Each upright of a delivery robot's mast is gripped at its foot between two parts. This is the one on the inner side, and it also ties the upright to the floor tray. Heights are above the tray.
- The upright is 60 mm deep with a flat inner side. Ten M6 bolts come through it from outside, in pairs 38 mm apart at 17, 85, 141, 196 and 251 mm.
- Two M6 screws come up through the tray, 21 mm inward from the upright and 24 mm apart.
- One fitter drives all of these from outside or below, with nobody holding nuts.
- A cable harness passes through on the upright's middle line at 49 mm, in a grommet that needs a 20 mm hole.
- The pair of parts takes 240 N m of fore-and-aft bending from the upright. The outer one is a 3 mm plate of 5052, at least 124 mm deep fore and aft and screwed along the base's side.
- The same part serves left and right; 200 a year.

The bending lies in the plane of the upright's side, so a flat plate takes it well. Between the lowest and highest bolts there are 234 mm, and 240 N m / 0.234 m makes about 1030 N at either end. The outer part has to take nearly all of this: on its 124 x 3 mm, 240 N m makes about 31 MPa. This one can't take half, since it stands on two screws. The farther one is 42 mm from the flange's opposite edge, so 120 N m would pull it with nearly 2900 N. It sits 15 mm from the bend, which makes about 480 MPa in the flange's 60 x 3 mm, and 5052-H32 yields at about 160. So this part is there to tie the upright to the tray, and sheet of 3 mm in 5052 gives the clinch nuts a firm seat.

I make it an L with one bend: a leg 60 mm wide and 261 mm high, 10 mm above the top bolts, and a 32 mm flange on the tray. All twelve threads are clinch nuts pressed in beforehand, so one person can bolt up the mast.

The hole pattern is symmetrical about the upright's middle line, and so is the 20 mm cable hole. Turned round, the part fits the other side, where the cable hole stays empty. It is laser-cut and powder-coated black, since its top shows above the deck.

The model, in CadQuery:

```python
"""Inner foot."""

import cadquery as cq

CLINCH = {4: (5.4, 7.9, 2), 6: (8.7, 11, 4)}  # self-clinching nuts: shank, body, height
SKIRT_Z = 108
TRAY_T = 3
FLOOR_Z = SKIRT_Z + TRAY_T
RIB_T = 3
FOOT_T = 3
FOOT_TOP = 370
FOOT_ROWS_LOW = (128, 196)
FOOT_ROWS_HIGH = (252, 307, 362)
INNER_FLANGE, INNER_SCREW, INNER_PITCH = 32, 21, 24
UPRIGHT_D = 60
PAIR = 38  # between the two bolts of a row on an upright
MAST_PORT_Z = 160
SIDES = (1, -1)  # left, right

UPRIGHT_HOLES = [(s * PAIR / 2, z - FLOOR_Z) for z in FOOT_ROWS_LOW + FOOT_ROWS_HIGH for s in SIDES]
INNER_SCREWS = [(-INNER_SCREW, s * INNER_PITCH / 2) for s in SIDES]
BASE_GROMMET = (20, 15, 25, RIB_T)

t = FOOT_T
height = FOOT_TOP + 2 - FLOOR_Z

# bent sheet with an inside radius of t
foot = (
    cq.Workplane("XZ")
    .polyline([(-INNER_FLANGE, 0), (0, 0), (0, height), (-t, height), (-t, t), (-INNER_FLANGE, t)])
    .close()
    .extrude(UPRIGHT_D / 2, both=True)
)
foot = foot.edges(cq.selectors.NearestToPointSelector((-t, 0, t))).fillet(t)
foot = foot.edges(cq.selectors.NearestToPointSelector((0, 0, 0))).fillet(2 * t)

# clinch nuts in the upright wall and in the flange
foot = foot.cut(cq.Workplane("YZ").pushPoints(UPRIGHT_HOLES).circle(CLINCH[6][0] / 2).extrude(-t))
foot = foot.cut(cq.Workplane("XY").pushPoints(INNER_SCREWS).circle(CLINCH[6][0] / 2).extrude(t))

# mast port
foot = foot.cut(cq.Workplane("YZ").center(0, MAST_PORT_Z - FLOOR_Z).circle(BASE_GROMMET[0] / 2).extrude(-t))

result = foot
```
